Air leaves the chamber of a blood centrifuge through eight 9 mm holes in a steel band, and may carry spray from a broken tube; this part gathers both and hands them to a hose, so that nothing wets the mains parts below. With x rearward and y to the user's left from the rotor's axis, and heights from the bench, the band is 152 in outside radius and spans 140 to 185, its holes lie 158 up at every 9.4° from 18.8° left to 47° right of the rear, and the hose, 19 in bore, comes up vertically at (149, 70) and ends at 140. The housing's inside leaves room to about x = 162, and screw towers of 8 mm radius stand at (134, 102) and (134, -102); 3,000 sets are built a year.

Spray must run to the hose by itself, so the channel's floor falls by about 4 mm over its length towards the spout. Inside, the floor lies between about 152 and 148, below the holes' lower edge at 153.5, so liquid doesn't stand in them.

The channel follows the band and is 5.5 deep inside. At the hose's end it widens into a square pocket, because the spout at (149, 70) lies too far out for the curved part. The outermost wall reaches x = 159.3, inside the housing's 162. The curved part, 159.3 in radius, passes the tower at (134, -102) with only 1.1 to spare, so the channel can't be made much deeper.

A flange 1.8 thick and curved to the band's 152 radius stands out 4 to 9 mm round the channel. Elastic sealant on it both holds the duct and closes it. The spout grows from 19.5 to 20.1, so the 19 mm hose is stretched over 15 mm of it.

The open side faces the band, so one core forms the channel and draws straight out; the spout's bore needs a slide. ABS V0 is chosen because mains parts are close by, and it is injection moulded with 1.8 mm walls.

The model, in build123d:

```python
"""Air duct."""

from build123d import *

BOWL_R = 149
BOWL_T = 1
GUARD_Z = 140
GUARD_T = 2
GUARD_R = BOWL_R + BOWL_T + GUARD_T
DUCT_WALL, DUCT_DEPTH, DUCT_Z, SPOUT, HOSE_D, HOSE_GRIP = 1.8, 7.3, 146, (149, 70), 19, 15
CUT, KEEP = Mode.SUBTRACT, Mode.INTERSECT


def outline(points):
    """A face through corners (x, y), or (x, y, radius) where one is rounded."""
    with BuildSketch() as s:
        Polygon(*[p[:2] for p in points], align=None)
        for x, y, r in (p for p in points if len(p) == 3):
            fillet(s.vertices().sort_by_distance((x, y, 0))[0], r)
    return s.face()


def turned(points):
    return Solid.revolve(Plane.XZ * outline(points), 360, Axis.Z)


def post(at, z0, z1, d0, d1=None):
    return Pos(*at) * turned([(0, z0), (d0 / 2, z0), ((d1 or d0) / 2, z1), (0, z1)])


def block(x0, x1, y0, y1, z0, z1):
    return Pos(min(x0, x1), min(y0, y1), min(z0, z1)) * Solid.make_box(abs(x1 - x0), abs(y1 - y0), abs(z1 - z0))


def duct_body(wall=0):
    """A channel round the air holes, whose floor falls to the spout."""
    r, start, end = GUARD_R + DUCT_DEPTH - wall, -123 + wall, SPOUT[1] + 13 - wall
    with BuildPart() as p:
        for x, draft in ((80, 0), (165, 1)):
            with BuildSketch(Plane.YZ.offset(x)):
                Polygon((start + draft, DUCT_Z + 4 + wall + draft), (end - draft, DUCT_Z - 1 + wall + draft), (end - draft, 178 - wall - draft),
                        (start + draft, 178 - wall - draft), align=None)
        loft(ruled=True)
        add(post((0, 0), 130, 190, 2 * r) + block(0, r, 0, 100, 130, 190), mode=KEEP)
    return p.part


with BuildPart() as p:
    add(post((0, 0), GUARD_Z + 1, 182, 2 * (GUARD_R + DUCT_WALL)))
    add(block(0, 160, -128, SPOUT[1] + 18, 130, 190), mode=KEEP)
    add([duct_body(), post(SPOUT, DUCT_Z - HOSE_GRIP - 6, DUCT_Z + 1, HOSE_D + 0.5, HOSE_D + 1.1)])
    add([duct_body(DUCT_WALL), post((0, 0), 130, 190, 2 * GUARD_R), post(SPOUT, 120, DUCT_Z + 4, HOSE_D - 3, HOSE_D - 3.6)], mode=CUT)

result = p.part
```
